This gear links the motor of a robot's turning axis to its hollow reducer. Heights are from the top face of the reducer's hold flange, 8 mm below its case's rim, about the common axis.

Below, it drives three planets of module 2.5 and 48 teeth, on a radius of 142.5 mm, with teeth from 3 to 23 up. Above, a motor pinion of module 2.5 and 19 teeth meshes with it at 165 mm from the axis, with teeth from 55 to 79 up. It runs in two thin-section bearings, 120 x 150 x 16. The seat of the lower one ends at -17, that of the upper one at +95.3. A fixed cable tube, 100 mm across, passes through the middle.

The motor gives 150 N m at peak, and the gear turns at up to about 580 rpm, in oil. We build 300 a year.

Both meshes are fixed by their centre distances: 2 x 165 / 2.5 - 19 = 113 teeth for the wheel and 2 x 142.5 / 2.5 - 48 = 66 for the sun. I make them in one piece, so no joint has to carry the 150 x 113 / 19 = 892 N m between them.

At the wheel that is 6.3 kN on a face 20 mm wide, or 126 N/mm2 of width times module. That asks for hard teeth, hence 16MnCr5, turned, hobbed, case-hardened and ground. A neck of 32 mm between the two sets, turned below the sun's roots, lets the hob run out.

The bore of 106 clears the tube by 3 mm all round and still leaves walls of 7 under the journals. These are 120.01, a light press for the inner rings, which turn under the tooth load. Over both journals the gear is 112 long, which leaves 0.3 of end float between the seats.

The model, in CadQuery:

```python
"""Column gear. z = 0 is the robot's floor, 503 below the top face of the reducer's hold flange."""

import math
import cadquery as cq

LEAD_IN = 1
LIGHT_PRESS = 0.01  # on the diameter of a small or thin bearing's seat
BACKLASH = 0.12

# the reducer's sun and the wheel that the motor drives: module, teeth, z from, z to
SUN = (2.5, 66, 503 + 1, 526 + 2)
WHEEL_1 = (2.5, 113, 560, 580)
BEARING_1 = (120, 150, 16)
BORE = 50 + 3  # radius


def polar(r, angle):
    return r * math.cos(math.radians(angle)), r * math.sin(math.radians(angle))


def teeth(module, count, z0, z1):
    """Involute teeth of 20 degrees, the first on +x."""
    pitch, pressure = module * count / 2, math.radians(20)
    base, root, tip = pitch * math.cos(pressure), pitch - 1.25 * module, pitch + module

    def involute(r):
        a = math.acos(base / r)
        return math.tan(a) - a

    def half(r):
        return math.degrees((math.pi * module / 2 - BACKLASH) / (2 * pitch) + involute(pitch) - involute(r))

    radii = [root, (root + pitch) / 2, pitch, (pitch + tip) / 2, tip]
    outline = cq.Workplane("XY", origin=(0, 0, z0)).moveTo(*polar(root, -half(root)))
    for k in range(count):
        a = 360 * k / count
        rising = [polar(r, a - half(r)) for r in radii]
        falling = [polar(r, a + half(r)) for r in radii[::-1]]
        if k:
            outline = outline.lineTo(*rising[0])
        outline = (
            outline.spline(rising[1:], includeCurrent=True)
            .lineTo(*falling[0])
            .spline(falling[1:], includeCurrent=True)
        )
    return outline.close().extrude(z1 - z0, combine=False)


bore, _, wide = BEARING_1
r = (bore + LIGHT_PRESS) / 2
neck = SUN[0] * (SUN[1] / 2 - 1.25) - 1
low, high = SUN[2] - 2, WHEEL_1[3] + 2

# (radius, z), rising
outside = [
    (r - LEAD_IN, low - wide),
    (r, low - wide + LEAD_IN),
    (r, low),
    (r + 2.5, low),
    (r + 2.5, SUN[3]),
    (neck, SUN[3]),
    (neck, WHEEL_1[2]),
    (r + 2.5, WHEEL_1[2]),
    (r + 2.5, high),
    (r, high),
    (r, high + wide - LEAD_IN),
    (r - LEAD_IN, high + wide),
]

gear = (
    cq.Workplane("XZ")
    .polyline([(0, low - wide), *outside, (0, high + wide)])
    .close()
    .revolve(360, (0, 0, 0), (0, 1, 0))
    .union(teeth(*SUN))
    .union(teeth(*WHEEL_1))
    .faces(">Z")
    .workplane()
    .hole(2 * BORE)
)

result = gear
```
